The spar web of our drone's wing is 3 mm plywood and needs help near the root. Design the piece that goes against its rear face.

Distances run along the web from the root seam. The 9 mm root rib ends at about 11 mm, and can be mortised for web and reinforcement together, up to 24 mm high. Carbon caps lie above and below, with about 37 mm between them at the root and 34 mm at 235. A carbon sleeve, 22 mm outside, crosses at 195 mm at only 26 degrees to the web, 1 mm below the chord plane. It carries the wing's bending into the body.

Between sleeve and rib, the web has to pass about 480 N of upright shear in a 4 g turn and about 1.4 kN in a hard landing. The room behind is 10 mm deep. One per wing: 120 a year.

Shear between two points 180 mm apart calls for more web, not a bracket, so I add a 9 mm plate of laser-cut birch plywood. With the web it makes 12 mm.

It fills the height between the caps, with a 0.15 mm glue line at each, and runs from the root rib to 235 mm. That is 45 mm beyond the sleeve's centre, which crosses the middle of so thick a plate at 190 mm. At the root a tab 22 mm high and 8 mm long enters the rib's mortise beside the web's own tab. Its square end meets the rib at a slant, and enters 3 mm at the front face and 7 at the rear.

The sleeve passes at such a flat angle that its hole becomes a slot, 68 mm long and 22.1 high. About 7 mm of wood is left above it, 5 mm below, and 11 mm at the outer end. The gap is potted with filled epoxy, which ties sleeve and plate together.

The tabs set the thickness. Birch plywood bears about 9.5 MPa in shear, and by the mean alone a 4 mm plate would just pass a hard landing, at 9.1. But shear peaks at mid-height at 1.5 times its mean: 1.5 × 1,400 / (7 × 22) = 14 MPa. With 9 mm, which the room behind allows, the tabs see 1.5 × 1,400 / (12 × 22) = 8 MPa, and in flight 3 MPa. I ask the rib's designer to widen the mortise aft, to 18 mm along the rib for both tabs. I would load-test this joint first.

The part in build123d (millimetres):

```python
"""Root doubler. Behind the web and between the caps, from its tab in the root rib to beyond the sleeve."""

import math
from bisect import bisect
from functools import cache
from build123d import *

PANEL = 1104
SEAM = 0.4
WASHOUT = 3
LEAD_SWEEP = 27.8
TRAIL_SWEEP = 21.8
ROOT_NOSE, ROOT_CHORD = 73, 356
FLARE, FLARE_SPAN = 14, 70  # the trailing edge flares into the body
WING_TOP, WING_BOTTOM = 0.055, 0.057  # of the chord
SKIN = 1.0
BOND = 0.15  # glue line
STEPS = (0, 0.14, 0.28, 0.42, 0.56, 0.7, 0.8, 0.9, 1)
PROFILE = {("body", 1): (0, 0.26, 0.53, 0.8, 0.99, 0.91, 0.67, 0.35, 0), ("body", -1): (0, 0.34, 0.65, 0.89, 1, 0.95, 0.77, 0.43, 0),
           ("wing", 1): (0, 0.31, 0.61, 0.88, 1, 0.79, 0.52, 0.24, 0), ("wing", -1): (0, 0.33, 0.63, 0.88, 1, 0.89, 0.66, 0.35, 0)}
PLY = 3
THICK_PLY = 4
ROOT_PLY = 9  # the root rib's plywood, and this plate's
JOINER_Y = 262
JOINER_Z = -1
SLEEVE_D = 22
SPAR_SHARE, CAP, CAP_DEPTH = 0.28, (10, 1), SKIN + 0.25  # place on the chord; carbon strip; its depth under the outside
SPAR_ENDS, SPAR_TAB, DOUBLER_REACH = (SEAM + ROOT_PLY + 0.8, PANEL - THICK_PLY - 0.9), (8, 22), 45  # the web's ends, square to the root; the tab's length and height; this plate's reach beyond the sleeve's centre
DOUBLER_ASIDE = (PLY + ROOT_PLY) / 2 + 0.05  # from the middle of the web's thickness to the middle of this plate's


def tan(degrees):
    return math.tan(math.radians(degrees))


def cos(degrees):
    return math.cos(math.radians(degrees))


def sin(degrees):
    return math.sin(math.radians(degrees))


def spaced(a, b, count):
    return [a + (b - a) * k / (count - 1) for k in range(count)]


def curve(xs, ys):
    """The natural cubic spline through a table, as a function."""
    n, h = len(xs), [b - a for a, b in zip(xs, xs[1:])]
    m, gain = [0.0] * n, [0.0] * n
    for i in range(1, n - 1):
        pivot = 2 * (h[i - 1] + h[i]) - h[i - 1] * gain[i - 1]
        gain[i] = h[i] / pivot
        m[i] = (6 * ((ys[i + 1] - ys[i]) / h[i] - (ys[i] - ys[i - 1]) / h[i - 1]) - h[i - 1] * m[i - 1]) / pivot
    for i in range(n - 2, 0, -1):
        m[i] -= gain[i] * m[i + 1]

    @cache
    def at(x):
        i = min(max(bisect(xs, x) - 1, 0), n - 2)
        a, b = (xs[i + 1] - x) / h[i], (x - xs[i]) / h[i]
        return a * ys[i] + b * ys[i + 1] + ((a**3 - a) * m[i] + (b**3 - b) * m[i + 1]) * h[i] ** 2 / 6

    return at


SHAPE = {key: curve(STEPS, heights) for key, heights in PROFILE.items()}


def wing_nose(x):
    return ROOT_NOSE + x * tan(LEAD_SWEEP)


def wing_tail(x):
    return ROOT_NOSE + ROOT_CHORD + x * tan(TRAIL_SWEEP)


def wing_y(x, share):
    return wing_nose(x) + share * (wing_tail(x) - wing_nose(x))


def wing(x, u, side):
    """(y, z) on the left wing's outside at station x, in the wing's own frame. u runs from nose to tail; side 1 is the top, -1 the bottom, 0 the parting. The washout raises the trailing edge."""
    chord = wing_tail(x) - wing_nose(x)
    flare = FLARE * max(1 - x / FLARE_SPAN, 0) ** 3
    lift = (wing_tail(PANEL) - wing_nose(PANEL)) * tan(WASHOUT) * x / PANEL
    rise = side and chord * (WING_TOP if side > 0 else WING_BOTTOM) * SHAPE["wing", side](u)
    return wing_nose(x) + (chord + flare) * u * u, lift * u * u + side * (rise + SKIN)


def under(form, x, u, side, depth):
    """(y, z) at a depth under the outside, measured square to it."""
    (y, z), (ya, za), (yb, zb), (yx, zx) = form(x, u, side), form(x, u - 1e-4, side), form(x, u + 1e-4, side), form(x + 0.01, u, side)
    run = math.hypot(yb - ya, zb - za)
    ny, nz = side * (zb - za) / run, -side * (yb - ya) / run
    depth *= math.hypot(1, ((yx - y) * ny + (zx - z) * nz) / 0.01)
    return y + ny * depth, z + nz * depth


@cache
def height(form, x, y, side, depth=0):
    """z over a point of the plan, at a depth under the outside."""
    low, high = 0.0, 1.0
    for _ in range(18):
        u = (low + high) / 2
        at, z = under(form, x, u, side, depth)
        low, high = (u, high) if at < y else (low, u)
    return z


def lines(*points):
    return [Edge.make_line(a, b) for a, b in zip(points, points[1:])]


def closed(first, second):
    return Wire([first, *lines(first @ 1, second @ 1), second, *lines(second @ 0, first @ 0)])


def web(form, place, start, end, thick, depth=SKIN + BOND, nose=1.0, count=31):
    """The outline of a plate that stands in the x-z plane of place and follows the inside of both skins. nose over 1 crowds its points at the start."""

    def reach(t, w, side):
        z = 0
        for _ in range(2):
            p = (place * Pos(t, w, z)).position
            z += height(form, round(p.X, 3), round(p.Y, 3), side, depth) - p.Z
        return side * z

    run = [start + (end - start) * k**nose for k in spaced(0, 1, count)]
    return Face(closed(*[Edge.make_spline([(t, side * min(reach(t, w, side) for w in (-thick / 2, thick / 2)), 0) for t in run]) for side in (1, -1)]))


def along(start, end, up=(0, 0, 1)):
    """A place at start whose x points to end."""
    way = (Vector(end) - Vector(start)).normalized()
    return Location(Plane(start, x_dir=way, z_dir=Vector(up) - way * way.dot(Vector(up))))


def chord_line(share):
    """An upright plate along the wing, at a share of the chord."""
    return along(*[(x, wing_y(x, share), 0) for x in (0, PANEL)])


def sweep_at(share):
    return math.degrees(math.atan2(wing_y(PANEL, share) - wing_y(0, share), PANEL))


SPAR, SPAR_SWEEP = chord_line(SPAR_SHARE), sweep_at(SPAR_SHARE)


def plate(outline, thick):
    """A flat piece: its outline stands in the x-z plane, and its thickness lies about it."""
    with BuildPart() as flat:
        with BuildSketch(Plane.XZ):
            add(outline)
        extrude(amount=thick / 2, both=True)
    return flat.part


def crossing(share, aside=0):
    """How far along a web the sleeve's axis passes, or along a plate that lies aside of it."""
    return (JOINER_Y - wing_y(0, share) - aside * cos(sweep_at(share))) / sin(sweep_at(share))


def sleeve_opening(share, thick):
    """The sleeve passes a web at a flat angle, and is potted in this opening with filled epoxy."""
    radius, shift = SLEEVE_D / 2 + 0.05, thick / tan(sweep_at(share))
    with BuildSketch() as opening:
        with GridLocations(shift, 0, 2, 1):
            Ellipse(radius / sin(sweep_at(share)), radius)
        Rectangle(shift, 2 * radius)
    return opening.sketch


ROOT_DOUBLER = SPAR * Pos(0, DOUBLER_ASIDE, 0)

start, sleeve = SPAR_ENDS[0] / cos(SPAR_SWEEP) + ROOT_PLY * tan(SPAR_SWEEP), crossing(SPAR_SHARE, DOUBLER_ASIDE)
with BuildSketch() as outline:
    add(web(wing, ROOT_DOUBLER, start, sleeve + DOUBLER_REACH, ROOT_PLY, CAP_DEPTH + CAP[1] + BOND, count=2))
    with Locations((start, 0)):
        Rectangle(2 * SPAR_TAB[0], SPAR_TAB[1])
    add(sleeve_opening(SPAR_SHARE, ROOT_PLY).moved(Pos(sleeve, JOINER_Z)), mode=Mode.SUBTRACT)

result = plate(outline.sketch, ROOT_PLY)
```
